This part is the middle of a small servo motor's body. It holds the stator, takes its heat away and joins the two end pieces. Distances run back from its front face; angles run anticlockwise from horizontal, seen from the rear.

- Front flange: 60 mm spigot, 6 mm long; M4 screws on a 70 mm circle at 30° and every 90°; 3 mm dowel on that circle at 240°.
- Mounting screws: four M5 cap screws (8.5 mm heads) on a 75 mm circle at 45°, put in and tightened from behind the flange.
- Stator: steel stack, 62.08 mm across (limits 62.02 and 62.105 mm), from 20.5 to 46 mm, with a 3.1 mm notch at the bottom. It reacts 1.5 N m and must stay gripped at 100 °C.
- Rear shield: seats at 56.5 mm; 62 mm spigot, 6 mm long; M4 screws at x ±28, y ±25; 3 mm dowel on a 70 mm circle at 300°.
- Outside: within 80 mm square.
- 5,000 a year.

The stack needs a true, tight bore, and the M5 heads need free corners. An extruded 6063-T6 profile, 71 mm square, gives a sound wall without draft. Both bores are turned in one holding: 60 mm at the front, then 62 mm from a shoulder at 20.5 mm that stops the stack.

The stack is 0.08 mm over its bore. Aluminium gains 0.055 mm on steel by 100 °C, so 0.025 mm of grip is left at these sizes. At the brief's limits the grip is lost: the bore is H6, up to 62.019 mm, and a 62.02 mm stack in it is 0.054 mm loose at 100 °C. So the designer of the stator sheets is asked to raise their lower limit from 62.02 to 62.08 mm and to keep the upper one at 62.105 mm; the largest bore then keeps 0.006 mm of grip at 100 °C. A bore 0.06 mm smaller would do the same for a 62.02 mm stack, but a 62.105 mm stack would be 0.165 mm over it and could stretch the wall by 0.27%, which is about where 6063-T6 yields. The bore therefore stays at 62 mm. A pin hole through the underside, 40 mm from the front, meets the notch and clocks the stack.

Each corner relief has a round floor of 8 mm radius, centred 29 mm from both middle planes. That leaves 4.5 mm round the screw's axis for a head of 4.25 mm radius, and 2.0 mm of wall at the stator. The reliefs end at 40 mm, so the rear M4 threads, drilled about 11 mm deep, sit in solid corners. Two shallow grooves run along each of the left and right faces.

The model, in build123d:

```python
"""Stator housing."""

import math
from functools import cache
from build123d import *

FLANGE_T = 9
TAP_DRILL = {2.5: 2.05, 3: 2.5, 4: 3.3}
PITCH = {2.5: 0.45, 3: 0.5, 4: 0.7}
DRILL_POINT = 140
SCREW_CIRCLE = 70
SCREW_ANGLE = 30
TIE_X = 28
TIE_Y = 25
HOUSING_THREAD = 9.2
DOWEL_IN = 5.2
DOWEL_ANGLE = 240
REAR_DOWEL_ANGLE = 300
DOWEL_REAM = 2.98
DOWEL_DRILL = 2.8
DOWEL_DRILLED = 6.2
HOUSING, HOUSING_L, HOUSING_R = 71, 56.5, 8.5
RELIEF_CENTRE, RELIEF_R, RELIEF_LEAN, RELIEF_L = 29, 8, 10, 40  # 4.5 clear round each mounting hole's axis, for the head of an ISO 4762 M5 screw and its key
FLUTE_AT, FLUTE_W, FLUTE_FLOOR, FLUTE_DEPTH, FLUTE_R = 11.2, 6.8, 2.4, 2.4, 0.6
FRONT_BORE, STATOR_D, BORE_LEAD = 60, 62, 0.8  # the stator's bore is H6, for a stack of 62.08 to 62.105
STATOR_PIN_AT = 49
HOUSING_AT = FLANGE_T
STACK_AT = 29.5


def polar(radius, angle):
    return radius * math.cos(math.radians(angle)), radius * math.sin(math.radians(angle))


def slope(angle):
    return math.tan(math.radians(angle))


FLANGE_SCREWS = [polar(SCREW_CIRCLE / 2, SCREW_ANGLE + 90 * k) for k in range(4)]
TIE_SCREWS = [(x * TIE_X, y * TIE_Y) for x, y in ((1, 1), (-1, 1), (-1, -1), (1, -1))]
DOWEL, REAR_DOWEL = polar(SCREW_CIRCLE / 2, DOWEL_ANGLE), polar(SCREW_CIRCLE / 2, REAR_DOWEL_ANGLE)
LOW = (Align.CENTER, Align.CENTER, Align.MIN)
HIGH = (Align.CENTER, Align.CENTER, Align.MAX)


def outline(points, plane=Plane.XZ):
    """A closed outline; in the XZ plane it is the half section (radius, z) of a round piece."""
    if sum(a[0] * b[1] - a[1] * b[0] for a, b in zip(points, [*points[1:], points[0]])) < 0:
        points = points[::-1]
    with BuildSketch(plane) as sketch:
        Polygon(*points, align=None)
    return sketch.sketch


def drilled_depth(size, thread):
    return thread + 2 * PITCH[size]


def drill_point(d):
    return d / 2 / slope(DRILL_POINT / 2)


def drilled_hole(d, depth):
    """A blind hole that goes down from z = 0, with the drill's point."""
    with BuildPart() as hole:
        revolve(outline([(0, 0), (d / 2, 0), (d / 2, -depth), (0, -depth - drill_point(d))]), Axis.Z)
    return hole.part


@cache
def tapped_hole(size, thread):
    with BuildPart() as hole:
        add(drilled_hole(TAP_DRILL[size], drilled_depth(size, thread)))
        Cylinder(size / 2, thread, align=HIGH)
    return hole.part


def housing_section():
    """The outside of the extruded profile."""
    with BuildSketch() as section:
        RectangleRounded(HOUSING, HOUSING, HOUSING_R)
        for side in (1, -1):
            with Locations(*[Location((side * (HOUSING - FLUTE_DEPTH) / 2, y), side * 90) for y in (FLUTE_AT, -FLUTE_AT)]):
                Trapezoid(FLUTE_W, FLUTE_DEPTH, math.degrees(math.atan2(FLUTE_DEPTH, (FLUTE_W - FLUTE_FLOOR) / 2)), mode=Mode.SUBTRACT)
        fillet([v for v in section.vertices() if abs(v.Y) < FLUTE_AT + FLUTE_W], FLUTE_R)
    return section.sketch


def relief_section():
    """The relief in the first quarter: a round floor, and two walls that open out toward the mouth."""
    half = 45 - RELIEF_LEAN
    with BuildSketch() as section:
        with Locations(Location((RELIEF_CENTRE, RELIEF_CENTRE), 45)):
            Circle(RELIEF_R)
            x, y = polar(RELIEF_R, 90 + half)
            along, out = polar(2 * RELIEF_R, half)
            Polygon((x, -y), (x + along, -y - out), (x + along, y + out), (x, y), align=None)
    return section.sketch


front, back, shoulder, lead = FRONT_BORE / 2, STATOR_D / 2, STACK_AT - HOUSING_AT, BORE_LEAD
relief = relief_section()
with BuildPart() as housing:
    extrude(housing_section(), amount=HOUSING_L)
    bore = [(0, 0), (front + lead / 2, 0), (front, lead), (front, shoulder), (back, shoulder), (back, HOUSING_L - lead), (back + lead / 2, HOUSING_L), (0, HOUSING_L)]
    revolve(outline(bore), Axis.Z, mode=Mode.SUBTRACT)
    with BuildSketch():  # corner reliefs
        with PolarLocations(0, 4):
            add(relief)
    extrude(amount=RELIEF_L, mode=Mode.SUBTRACT)
    with Locations(*[Location((x, y, 0), (180, 0, 0)) for x, y in FLANGE_SCREWS], *[(x, y, HOUSING_L) for x, y in TIE_SCREWS]):
        add(tapped_hole(4, HOUSING_THREAD), mode=Mode.SUBTRACT)
    with Locations(Location((*DOWEL, 0), (180, 0, 0)), (*REAR_DOWEL, HOUSING_L)):
        Cylinder(DOWEL_REAM / 2, DOWEL_IN, align=HIGH, mode=Mode.SUBTRACT)
        add(drilled_hole(DOWEL_DRILL, DOWEL_DRILLED), mode=Mode.SUBTRACT)
    with Locations(Location((0, 0, STATOR_PIN_AT - HOUSING_AT), (90, 0, 0))):  # for the stator's pin
        Cylinder(DOWEL_REAM / 2, HOUSING, align=LOW, mode=Mode.SUBTRACT)

result = housing.part
```
